The base carries everything in a window robot with two wiping discs. Datum: robot centre, heights from the glass. Disc shafts stand at x = ±75 mm in sealed 16 x 5 mm bearings, 20.5 mm up in the base and 43 mm up in the cover. Their 50 mm worm wheels mesh with worms at y = ±29.2 mm, 36 mm up, on 28.8 mm motors (80 °C, 87 N thrust). A cover closes the gears at 36 mm; under it hangs a 2 mm foam gasket for the air duct, to be squeezed to 1.4 mm. Air at 2,800 Pa suction must pass from both discs to the middle. Shell posts, 6 mm across, arrive 57 mm up at (±101, ±48.5), (-12, 50) and (12, -50). A rim band fits round the base, rests on its rim 24 mm up and locates the shell. A 21 x 45 x 31 mm battery sits at x = 119.5 mm; a water tank stands 24 mm up at the other end. The discs' tops are at 16.4 mm; the pads clipped to them are 145 mm across at the glass, 141 mm at 7.4 mm up and 132 mm at 10.9 mm up, and have catches that turn with them, 53 to 56 mm from the shafts' axes, and reach 18.2 mm. A 5 mm safety rope ties on at y = -65 mm, pulling 230 N along the base or 200 N square to it. Build 60,000 a year.

Heat at the motors and the rope's jerk rule out plain ABS, so I mould it in PC-ABS, with a 2 mm floor at 19 mm. Walls round the gears and the duct rise from it and stiffen it. The gear walls end on the worm axes, so motors and worms are laid in from above. Forks take the thrust.

The duct is 21 mm wide and joins two 18 x 11 mm ports. It is walled off from the gear wells, and the lower bearings' seals close the shaft holes under them, so grease and damp air stay apart. Bearing seats have crush ribs, and dowel holes beside them line up the cover. Hollow posts reach up to the shell, with sockets 0.8 mm wider than its posts to absorb moulding scatter.

The rope eye is a lug 13 mm wide and 11 mm deep that runs on as a keel between the discs, its foot climbing from 8 mm up at y = -32 mm to 17 mm at y = 30 mm, so that it passes over 2 mm above the pads' sloping edges. A rib inside ties it to the nearest screw posts. The fall load still needs a drop test.

The part in build123d (millimetres):

```python
"""Base."""

import functools
import math
from build123d import *

DISC_X = 75  # each disc axis from the middle
WALL = 2
INNER_WALL = 1.8
RIB = 1.3
DRAFT = 1
RIB_DRAFT = 0.6
WALL_FILLET, RIB_FILLET = WALL / 2, WALL / 4  # inside corners
GATE_FLAT = 0.4  # keeps a gate's vestige off the neighbour
SIDES = (1, -1)  # the two drives are point-symmetric
SKIRT = (DISC_X, 66.6, 60.5)
SEAM_Z = 26
BAND_WALL = 2.2
SCREW_L = 9.5
PILOT_D = 2.3
BOSS_D = 6
HEAD_ROOM = 6.2
SHELL_SCREWS = [(s * x, s * y) for s in SIDES for x, y in ((101, 48.5), (101, -48.5), (-12, 50))]
SHELL_BOSS_Z = 57
SHELL_BOSS_PLAY, SHELL_CLEAR_D = 0.8, 3.6  # ISO 273 coarse; the band locates the shell, and the posts take up the two mouldings' scatter
COVER_SCREWS = [(s * x, s * y) for s in SIDES for x, y in ((103, 17.5), (71, -33), (30, 47.5), (28, -18))]
BASE_Z = 19
FLOOR_Z = BASE_Z + WALL
BASE_RIM_Z = SEAM_Z - WALL
SPLIT_Z = 36  # base meets cover on the worms' axes
DUCT_L, DUCT_W, DUCT_CORNER = 87.4, 21, 8
PORT_X, PORT_L, PORT_W = 37, 11, 18
GASKET_T = 2
GASKET_SQUEEZE = 0.6
WELL_R = 26
CHAMBER_FRONT, CHAMBER_END, CHAMBER_W = -23.9, 11, 23  # worm chamber, from the disc axis
CRADLE_X = 16
FORK_L = 5
DOWELS = [(s * x, s * y) for s in SIDES for x, y in ((101.5, -14), (52.5, -20))]  # a pair astride each spindle keeps its two bearings in line
DOWEL_D, DOWEL_L, DOWEL_PRESS, DOWEL_RIBS, DOWEL_RIB_D = 3, 7, 0.06, 3, 0.8  # they enter their crush ribs before the upper bearings do
ROPE_Y, ROPE_HOLE, ROPE_LUG_W, ROPE_LUG_T = -65, 5.5, 13, 11  # inside the pads' outline, so that it never meets the frame
KEEL_T, KEEL_KNEE_Y, KEEL_END_Y, KEEL_END_H, ROPE_RIB_Z = 2.4, -32, 30, 2, 32
DRAINS, DRAIN_D = [(-131, s * 15) for s in SIDES], 4
PIPE_AT, PIPE_D, PIPE_BORE, PIPE_TOP_Z = (84, -35), 3.6, 1.5, 34
MODULE = 0.8
WHEEL_TEETH = 60
CENTRE_PLAY = 0.1
WORM_PITCH_D = 10
HELIX = math.degrees(math.asin(MODULE / WORM_PITCH_D))  # the worm's lead angle and the wheel's helix, both right-handed
WORM_LEAD = math.pi * MODULE / math.cos(math.radians(HELIX))
WHEEL_PITCH_D = WORM_LEAD * WHEEL_TEETH / math.pi
WORM_Y = (WHEEL_PITCH_D + WORM_PITCH_D) / 2 + CENTRE_PLAY
MOTOR_D = 28.8
MOTOR_FACE = -27.5
PLATE_T = 1.5
PLATE_SPAN = 34
PLATE_H = 15
BUSH_D = 6
BUSH_L = 4
BEARING_D = 16
BEARING_W = 5
LOWER_BEARING_Z = 20.5
END_FLOAT = 0.1
SEAT_PLAY, SEAT_PRESS, SEAT_RIBS, SEAT_RIB_D = 0.1, 0.2, 8, 1.2  # the outer rings crush ribs, which take up the moulding's scatter
SHAFT_COLLAR_D = 10
SEAL_R = 46
TANK_FOOT_Z = 24
SUMP_X = -128.5
SUMP_L = 19.5
BATTERY_X, BATTERY = 119.5, (21, 45, 31)
FOAM_T = 2
FOAM_SQUEEZE = 0.6
STRAP_SCREW_Y = 28
BATTERY_Z = FLOOR_Z + FOAM_T - FOAM_SQUEEZE
STRAP_Z = BATTERY_Z + BATTERY[2] + FOAM_T - FOAM_SQUEEZE
BASE_FORKS = [(20, 50.5, 45, 1.2)]


def tan(degrees):
    return math.tan(math.radians(degrees))


def turned(*profile):
    """A solid about Z from its half section (r, z)."""
    with BuildPart() as part:
        with BuildSketch(Plane.XZ):
            Polygon(*profile, align=None)
        revolve(axis=Axis.Z)
    return part.part


def pin(at, root, tip, d, draft=RIB_DRAFT, lead=0):
    """A drafted boss or core pin, d across at its tip; lead flares its root into a lead-in."""
    way, r = math.copysign(1, tip - root), d / 2 + abs(tip - root) * tan(draft)
    foot = [(r + lead, root), (r, root + way * lead)] if lead else [(r, root)]
    return Pos(*at) * turned((0, root), *foot, (d / 2, tip), (0, tip))


def pilot(at, mouth, floor):
    return pin(at, mouth, floor, PILOT_D - 0.1, lead=0.4)


def bore(at, z0, z1, d):
    return Pos(*at) * turned((0, z0), (d / 2, z0), (d / 2, z1), (0, z1))


def prism(outline, root, tip, draft=DRAFT):
    """An outline drawn from root to tip, narrowing by its draft."""
    with BuildPart() as part:
        with BuildSketch(Plane.XY.offset(root)):
            add(outline)
        extrude(amount=tip - root, dir=(0, 0, 1), taper=draft) if tip > root else extrude(amount=root - tip, dir=(0, 0, -1), taper=draft)
    return part.part


def oblong(at, length, width, corner=0, turn=0):
    with BuildSketch() as sketch:
        with Locations(Pos(*at) * Rot(0, 0, turn)):
            if corner >= width / 2:
                SlotOverall(length, width)
            elif corner:
                RectangleRounded(length, width, corner)
            else:
                Rectangle(length, width)
    return sketch.sketch


def rib(a, b, root, tip, thick=RIB):
    """A drafted rib from a to b, thick at its tip."""
    middle, turn = ((a[0] + b[0]) / 2, (a[1] + b[1]) / 2), math.degrees(math.atan2(b[1] - a[1], b[0] - a[0]))
    return prism(oblong(middle, math.dist(a, b), thick + 2 * abs(tip - root) * tan(RIB_DRAFT), turn=turn), root, tip, RIB_DRAFT)


def level_edges(part, z):
    return part.edges().filter_by(lambda edge: all(abs(edge.position_at(t).Z - z) < 1e-4 for t in (0, 0.3, 1)))


def blunt(part, z, r=WALL_FILLET):
    """The solid with its edges at height z rounded."""
    return part.solid().fillet(r, level_edges(part, z))


def rooted(part, z, r=WALL_FILLET):
    """A wall, rib or boss with a fillet all round its root, where it stands on the level z."""
    bounds = part.bounding_box()
    up = bounds.center().Z > z
    with BuildPart() as blended:
        add(prism(oblong((bounds.center().X, bounds.center().Y), bounds.size.X + 6 * r, bounds.size.Y + 6 * r), z, z - 1 if up else z + 1, 0))
        rim = level_edges(blended.part, z)
        add(part)
        fillet([edge for edge in level_edges(blended.part, z) if all(edge.distance_to(side) > r for side in rim)], r)
        split(bisect_by=Plane.XY.offset(z), keep=Keep.TOP if up else Keep.BOTTOM)
    return blended.part


def post(at, root, tip, d, r=RIB_FILLET, draft=RIB_DRAFT):
    return rooted(pin(at, root, tip, d, draft), root, r)


def web(a, b, root, tip, thick=RIB):
    return rooted(rib(a, b, root, tip, thick), root, RIB_FILLET)


def wire_fork(x, y, z, d, root):
    """A post whose slot pinches two wires, one above the other."""
    with BuildPart() as fork:
        add(web((x, y - 2.5), (x, y + 2.5), root, z + 2.6, 1.6))
        add(prism(oblong((x, y), 4, d - 0.1), z + 2.6, z - d - 0.4, RIB_DRAFT), mode=Mode.SUBTRACT)
    return fork.part


def along_x(x0, x1, y, z, d):
    return Pos(0, y, z) * Rot(0, 90, 0) * bore((0, 0), x0, x1, d)


def polar(r, degrees, about=(0, 0)):
    return about[0] + r * math.cos(math.radians(degrees)), about[1] + r * math.sin(math.radians(degrees))


def half_turns(part):
    return [part, Rot(0, 0, 180) * part]


def waist_radius(shape):
    centre, r, waist = shape
    return (centre ** 2 + waist ** 2 - r ** 2) / (2 * (r - waist))


def waisted(shape, grow=0):
    """Two round ends joined by two hollow arcs."""
    centre, r, waist = shape[0], shape[1] + grow, shape[2] + grow
    hollow = waist_radius((centre, r, waist))
    x, y = centre * hollow / (hollow + r), (waist + hollow) * r / (hollow + r)
    with BuildSketch() as sketch:
        with BuildLine():
            for s in SIDES:
                ThreePointArc((s * x, -s * y), (s * (centre + r), 0), (s * x, s * y))
                ThreePointArc((s * x, s * y), (0, s * waist), (-s * x, s * y))
        make_face()
    return sketch.sketch


def gearbox(root, tip, grow=0, front=CHAMBER_FRONT, draft=RIB_DRAFT):
    """Wheel well and worm chamber of drive A, as a solid that narrows from root to tip."""
    with BuildPart() as part:
        add(pin((DISC_X, 0), root, tip, 2 * (WELL_R + grow - abs(tip - root) * tan(draft)), draft))
        add(prism(oblong((DISC_X + (front + CHAMBER_END) / 2, WORM_Y), CHAMBER_END - front + 2 * grow, CHAMBER_W + 2 * grow), root, tip, draft))
    return part.part


def duct_outline(grow=0):
    return oblong((0, 0), DUCT_L + 2 * grow, DUCT_W + 2 * grow, DUCT_CORNER + grow)


def bearing_seat(mouth, floor):
    """A drafted seat with a lead-in, crush ribs, and a shoulder that touches the outer ring only."""
    way, r = math.copysign(1, floor - mouth), (BEARING_D + SEAT_PLAY) / 2
    crush = turned((0, mouth + 0.6 * way), (SEAT_RIB_D / 4, mouth + 0.6 * way), (SEAT_RIB_D / 2, mouth + 1.4 * way), (SEAT_RIB_D / 2, floor), (0, floor))
    with BuildPart() as seat:
        add(pin((0, 0), mouth, floor, 2 * r, lead=0.4))
        add(turned((0, floor), (r - 1.3, floor), (r - 1.7, floor + 0.8 * way), (0, floor + 0.8 * way)))
        with PolarLocations((BEARING_D - SEAT_PRESS + SEAT_RIB_D) / 2, SEAT_RIBS):
            add(crush, mode=Mode.SUBTRACT)
    return Pos(DISC_X, 0) * seat.part


LOWER_SEAT = (LOWER_BEARING_Z + BEARING_W, LOWER_BEARING_Z - END_FLOAT)
PLATE_X = DISC_X + MOTOR_FACE
PLATE_FOOT_Z = SPLIT_Z - PLATE_H / 2
BUSH_X = DISC_X + CHAMBER_END - 0.1


@functools.cache
def drive_housing():
    """The base's walls round drive A."""
    with BuildPart() as housing:
        add(rooted(gearbox(FLOOR_Z, SPLIT_Z, INNER_WALL + 0.2), FLOOR_Z))
        for s in SIDES:  # forks for the motor plate's ears, which pass on the worm's thrust
            y = WORM_Y + s * (PLATE_SPAN / 2 - 0.6)
            add(web((PLATE_X - FORK_L, y), (PLATE_X + PLATE_T + FORK_L, y), FLOOR_Z, SPLIT_Z, 2.8))
        add(blunt(gearbox(SPLIT_Z, FLOOR_Z), FLOOR_Z), mode=Mode.SUBTRACT)
        add(prism(oblong((PLATE_X + 2.5, WORM_Y), 5, CHAMBER_W - 0.4), SPLIT_Z, PLATE_FOOT_Z + 1), mode=Mode.SUBTRACT)  # for the motor's boss and screws
        add(prism(oblong((PLATE_X + PLATE_T / 2, WORM_Y), PLATE_T + 0.3, PLATE_SPAN + 0.5), SPLIT_Z, PLATE_FOOT_Z, RIB_DRAFT), mode=Mode.SUBTRACT)
        add(web((CRADLE_X, DUCT_W / 2 + 1), (CRADLE_X, WORM_Y + MOTOR_D / 2 + 1.4), FLOOR_Z, SPLIT_Z - 4, 1.5))
        add(along_x(CRADLE_X - 2, CRADLE_X + 2, WORM_Y, SPLIT_Z, MOTOR_D), mode=Mode.SUBTRACT)
        add(along_x(BUSH_X - 1, BUSH_X + BUSH_L, WORM_Y, SPLIT_Z, BUSH_D), mode=Mode.SUBTRACT)
        add(post((DISC_X, 0), FLOOR_Z, LOWER_BEARING_Z + BEARING_W, BEARING_D + 4, WALL_FILLET))
        add([web(polar(BEARING_D / 2 + 1, a, (DISC_X, 0)), polar(WELL_R + 0.5, a, (DISC_X, 0)), FLOOR_Z, FLOOR_Z + 3.5) for a in range(-180, 90, 60)])
    return housing.part


def dowel_hole():
    floor = SPLIT_Z - DOWEL_L - 1
    with BuildPart() as hole:
        add(pin((0, 0), SPLIT_Z, floor, DOWEL_D + 0.3, lead=0.4))
        with PolarLocations((DOWEL_D - DOWEL_PRESS + DOWEL_RIB_D) / 2, DOWEL_RIBS):
            add(turned((0, SPLIT_Z - 0.5), (DOWEL_RIB_D / 4, SPLIT_Z - 0.5), (DOWEL_RIB_D / 2, SPLIT_Z - 1.5), (DOWEL_RIB_D / 2, floor), (0, floor)), mode=Mode.SUBTRACT)
        add(pin((0, 0), floor, FLOOR_Z, DOWEL_D - 0.4))
    return hole.part


def rope_lug():
    """An eye on two deep cheeks, which run on between the pads as a keel; a rib inside ties them to the nearest screw posts."""
    foot, r = BASE_Z - ROPE_LUG_T, ROPE_LUG_W / 2
    keel = prism(oblong((0, (ROPE_Y - r + KEEL_END_Y) / 2), KEEL_END_Y - ROPE_Y + r, ROPE_LUG_W, r - 0.1, 90), BASE_Z, foot, RIB_DRAFT)
    pocket = prism(oblong((0, (ROPE_Y + r + KEEL_END_Y) / 2 - 1.6), KEEL_END_Y - ROPE_Y - r - 1.6, ROPE_LUG_W - 2 * KEEL_T, KEEL_T, 90), foot, BASE_Z, RIB_DRAFT)
    with BuildPart() as lug:
        add(rooted(keel, BASE_Z))
        split(bisect_by=Plane.XZ.offset(SKIRT[2] - BAND_WALL - 0.3), keep=Keep.BOTTOM)  # the fillet ends with the floor
        add(keel)
        add(blunt(pocket, BASE_Z), mode=Mode.SUBTRACT)
        with BuildSketch(Plane.YZ):
            Polygon((KEEL_KNEE_Y, foot), (KEEL_END_Y, BASE_Z - KEEL_END_H), (KEEL_END_Y, foot), align=None)
        extrude(amount=ROPE_LUG_W, both=True, mode=Mode.SUBTRACT)
        add(pin((0, ROPE_Y), foot, BASE_Z, ROPE_HOLE, lead=0.6), mode=Mode.SUBTRACT)
        pillar, boss = [min(screws, key=lambda at: math.dist(at, (0, ROPE_Y))) for screws in (SHELL_SCREWS, COVER_SCREWS)]
        add(web(pillar, boss, FLOOR_Z, ROPE_RIB_Z, 1.5))
    return lug.part


def post_holes(at, foot, top):
    """A tall post's pilot hole, and the core that hollows it from below."""
    return [pilot(at, top, top - SCREW_L - 0.5), pin(at, foot, top - SCREW_L - 2, 2.8)]


duct_top = SPLIT_Z - GASKET_T + GASKET_SQUEEZE
with BuildPart() as base:
    add(prism(waisted(SKIRT, -BAND_WALL - 0.15), BASE_Z, BASE_RIM_Z))
    split(bisect_by=Plane.YZ.offset(DISC_X + SKIRT[1] - BAND_WALL - 0.15 - GATE_FLAT), keep=Keep.BOTTOM)  # flat for the gate
    add(blunt(prism(waisted(SKIRT, -BAND_WALL - 0.15 - INNER_WALL), BASE_RIM_Z, FLOOR_Z), FLOOR_Z), mode=Mode.SUBTRACT)
    # Duct between the two ports
    add(rooted(prism(duct_outline(INNER_WALL + 0.1), FLOOR_Z, duct_top, RIB_DRAFT), FLOOR_Z))
    add(blunt(prism(duct_outline(), duct_top, FLOOR_Z, RIB_DRAFT), FLOOR_Z), mode=Mode.SUBTRACT)
    add(half_turns(drive_housing()))
    # Bosses for the cover, hollow posts that reach up to the shell, and posts for the battery strap
    add([post(at, FLOOR_Z, SPLIT_Z, BOSS_D) for at in COVER_SCREWS + DOWELS])
    add([post(at, FLOOR_Z, SHELL_BOSS_Z + 1.2, HEAD_ROOM + 3.2, WALL_FILLET) for at in SHELL_SCREWS])
    add([post((BATTERY_X, s * STRAP_SCREW_Y), FLOOR_Z, STRAP_Z, BOSS_D) for s in SIDES])
    for s in SIDES:  # battery pocket
        x, y = BATTERY_X + s * (BATTERY[0] / 2 + 1.2), s * (BATTERY[1] / 2 + 1.2)
        add(web((x, -13), (x, 13), FLOOR_Z, SPLIT_Z - 3, 1.5))
        add(web((BATTERY_X - 7, y), (BATTERY_X + 7, y), FLOOR_Z, SPLIT_Z - 3, 1.5))
        add(web((BATTERY_X, y), (BATTERY_X, s * STRAP_SCREW_Y), FLOOR_Z, SPLIT_Z - 3.5))
        add(web((SUMP_X + SUMP_L / 2, s * 10), (SUMP_X + SUMP_L - 3, s * 10), FLOOR_Z, TANK_FOOT_Z))  # the tank stands on these
    add([wire_fork(*fork, FLOOR_Z) for fork in BASE_FORKS])
    add(post(PIPE_AT, FLOOR_Z, PIPE_TOP_Z, PIPE_D))  # tapping for the pressure sensor
    # Underside: rings that centre the lip seals, and the lug for the safety rope
    add([Pos(s * DISC_X, 0) * turned((SEAL_R - 1.4, BASE_Z), (SEAL_R - 1.3, BASE_Z - 1.2), (SEAL_R - 0.1, BASE_Z - 1.2), (SEAL_R, BASE_Z)) for s in SIDES])
    add(rope_lug())
    # Holes
    add(half_turns(bearing_seat(*LOWER_SEAT)), mode=Mode.SUBTRACT)
    add([bore((s * DISC_X, 0), BASE_Z, FLOOR_Z, SHAFT_COLLAR_D + 2) for s in SIDES], mode=Mode.SUBTRACT)
    add([prism(oblong((s * PORT_X, 0), PORT_W, PORT_L, 4, 90), BASE_Z, FLOOR_Z + WALL_FILLET, 0) for s in SIDES], mode=Mode.SUBTRACT)
    add([pilot(at, SPLIT_Z, FLOOR_Z) for at in COVER_SCREWS], mode=Mode.SUBTRACT)
    add([Pos(*at) * dowel_hole() for at in DOWELS], mode=Mode.SUBTRACT)
    add([bore(at, BASE_Z, FLOOR_Z, DRAIN_D) for at in DRAINS], mode=Mode.SUBTRACT)
    add([hole for at in SHELL_SCREWS for hole in (pin(at, BASE_Z, SHELL_BOSS_Z - WALL, HEAD_ROOM), bore(at, SHELL_BOSS_Z - WALL, SHELL_BOSS_Z, SHELL_CLEAR_D), pin(at, SHELL_BOSS_Z + 1.2, SHELL_BOSS_Z, BOSS_D + SHELL_BOSS_PLAY, lead=0.3))], mode=Mode.SUBTRACT)
    add([hole for s in SIDES for hole in post_holes((BATTERY_X, s * STRAP_SCREW_Y), BASE_Z, STRAP_Z)], mode=Mode.SUBTRACT)
    add(pin(PIPE_AT, PIPE_TOP_Z, BASE_Z, PIPE_BORE - 0.2), mode=Mode.SUBTRACT)

result = base.part
```
